- The torso of a toy robot whirls on a fixed post. A pinion in the torso rolls round this gear, which must stand still with the post, but slip when a child twists the torso.
- Datum: the post's top face, heights upward. The post has a 13.6 mm bore and, on its top, eight radial teeth between radii 7 and 8.4 mm: 0.7 high, 1.7 wide at the foot and 0.9 at the top.
- Pinion: 13 teeth, module 0.5, shift 0.15, 13.19 mm from the post's axis, with teeth from 0.7 mm upward. It makes 3.08 turns per whirl.
- A sprung clutch disc with a 6.4 mm foot stands on the gear at 3.7 mm, presses with 8 N, and turns on it at times.
- A shaft up to 3.5 mm thick passes through the middle.
- A swinging arm passes over the gear at 4.5 mm.
- Slip torque about 0.16 N m. Greased, indoors; 60,000 a year.

Forty teeth follow from 13 x 3.08, and a shift of -0.15 fits them to the centre distance. The rest of the gear is a clutch half. Eight grooves in its underside fit over the post's teeth, whose sloping flanks carry the torque. When the torso is forced, the gear rides up 0.6 mm against the spring, and its top stays 0.2 mm under the arm.

As it must lift and drop back true, a pilot of 13.5 mm reaches 2.4 mm into the post's bore. It is hollow, which leaves a wall of about 1.25 mm and a 2 mm web for the clutch disc to stand on. The 4.1 mm centre hole never touches the shaft.

At slip the pinion pushes with 0.16 / 0.010 = 16 N, about 28 MPa at the root over 3 mm of face. Acetal takes that, and slides well when the clutch slips. Gear, pilot and grooves come from one moulding that needs no slide.

CAD program (build123d, mm):

```python
"""Waist gear. Stands still with the post, unless its clutch slips; its pilot centres it in the post's bore.

Drawn upright, with z = 0 on the underside of its teeth, 0.1 above the post's top face. POST_TOP and WAIST_GEAR_Z are heights from the robot's floor.
"""

import math
from build123d import *

WALL = 2
DRAFT = 0.8


def polar(radius, angle, centre=(0, 0)):
    return centre[0] + radius * math.cos(math.radians(angle)), centre[1] + radius * math.sin(math.radians(angle))


RUN = 0.1
MODULE = 0.5
BACKLASH = 0.07
ADDENDUM, DEDENDUM, TIP_LIMIT = 1.05, 1.3, 1.2  # in modules
WAIST = (40, -0.15)
POST_BORE = 13.6
POST_TOP = 85.5
WAIST_GEAR_Z = (85.6, 89.2)
SHAFT_D = 3.5
CLUTCH_TEETH = 8
CLUTCH_H = 0.7
WAIST_CLUTCH_R = (7, 8.4)


def point(u, v, w, axis):
    return Vector({"x": (w, u, v), "y": (u, w, v), "z": (u, v, w)}[axis])


def growth(tip, root, draft):
    return abs(root - tip) * math.tan(math.radians(draft))


def peg(at, d, tip, root, axis="z", draft=DRAFT):
    """A round boss, or the pin that makes a hole."""
    plane = Plane(point(*at, tip, axis), z_dir=point(0, 0, root - tip, axis)).rotated(point(0, 0, 35, axis))
    if not draft:
        return Solid.make_cylinder(d / 2, abs(root - tip), plane)
    return Solid.make_cone(d / 2, d / 2 + growth(tip, root, draft), abs(root - tip), plane)


def bore(at, d, tip, root, axis="z"):
    return peg(at, d, tip, root, axis, 0)


PRESSURE = math.radians(20)


def half_tooth(r, teeth, shift, module):
    """Half the angle that an involute tooth fills at radius r."""
    pitch = module * teeth / 2
    angle = math.acos(min(1, pitch * math.cos(PRESSURE) / r))
    return math.degrees((module * (math.pi / 2 + 2 * shift * math.tan(PRESSURE)) - BACKLASH) / (2 * pitch) + math.tan(PRESSURE) - PRESSURE - math.tan(angle) + angle)


def toothed(teeth, flank, z):
    """The outline of a wheel; flank: radius and half angle at the root, and at three points from there to the tip."""
    edges = []
    for k in range(teeth):
        up, down, ahead = ([(*polar(r, 360 * i / teeth + s * a), z) for r, a in flank] for i, s in ((k, -1), (k, 1), (k + 1, -1)))
        edges += [Edge.make_line(up[0], up[1]), Edge.make_three_point_arc(*up[1:]), Edge.make_line(up[3], down[3])]
        edges += [Edge.make_three_point_arc(*down[:0:-1]), Edge.make_line(down[1], down[0]), Edge.make_line(down[0], ahead[0])]
    return Wire(edges)


def flank_radii(teeth, shift, module):
    pitch = module * teeth / 2
    root, tip = pitch + module * (shift - DEDENDUM), pitch + module * min(shift + ADDENDUM, TIP_LIMIT)
    low = max(pitch * math.cos(PRESSURE), root + 0.2 * module)
    return root, low, (low + tip) / 2, tip


def spur(gear, z0, z1):
    """Involute teeth of 20 degrees, the first one on +x."""
    flank = [(r, half_tooth(r, *gear, MODULE)) for r in flank_radii(*gear, MODULE)]
    return Solid.extrude(Face(toothed(gear[0], flank, z0)), (0, 0, z1 - z0))


def ridges(count, radii, z, high, top, foot):
    """Radial teeth on a face: so wide at the top and at the foot."""
    outline = Face(Wire.make_polygon([(radii[0], y, z + h) for y, h in ((-foot / 2, -0.2), (foot / 2, -0.2), (foot / 2, 0), (top / 2, high), (-top / 2, high), (-foot / 2, 0))]))
    return [Rot(0, 0, 360 * k / count) * Solid.extrude(outline, (radii[1] - radii[0], 0, 0)) for k in range(count)]


def clutch(radii, z, grow=0.0):
    """The post's face teeth, with flanks of 60 degrees; grown, they cut this gear's grooves, which ride off them against the spring when a child twists the torso."""
    return ridges(CLUTCH_TEETH, (radii[0] - grow, radii[1] + grow), z, CLUTCH_H + grow / 2, 0.9 + grow / 2, 1.7 + grow)


high, pilot = WAIST_GEAR_Z[1] - WAIST_GEAR_Z[0], POST_BORE - RUN
with BuildPart() as gear:
    add([spur(WAIST, 0, high), bore((0, 0), pilot, -2.5, 0.5)])
    chamfer(gear.faces().sort_by(Axis.Z)[0].edges(), 0.3)
    add([*clutch(WAIST_CLUTCH_R, POST_TOP - WAIST_GEAR_Z[0], 0.1), peg((0, 0), pilot - 2.6, high - WALL, -3), bore((0, 0), SHAFT_D + 0.6, -1, 5)], mode=Mode.SUBTRACT)

result = gear.part
```
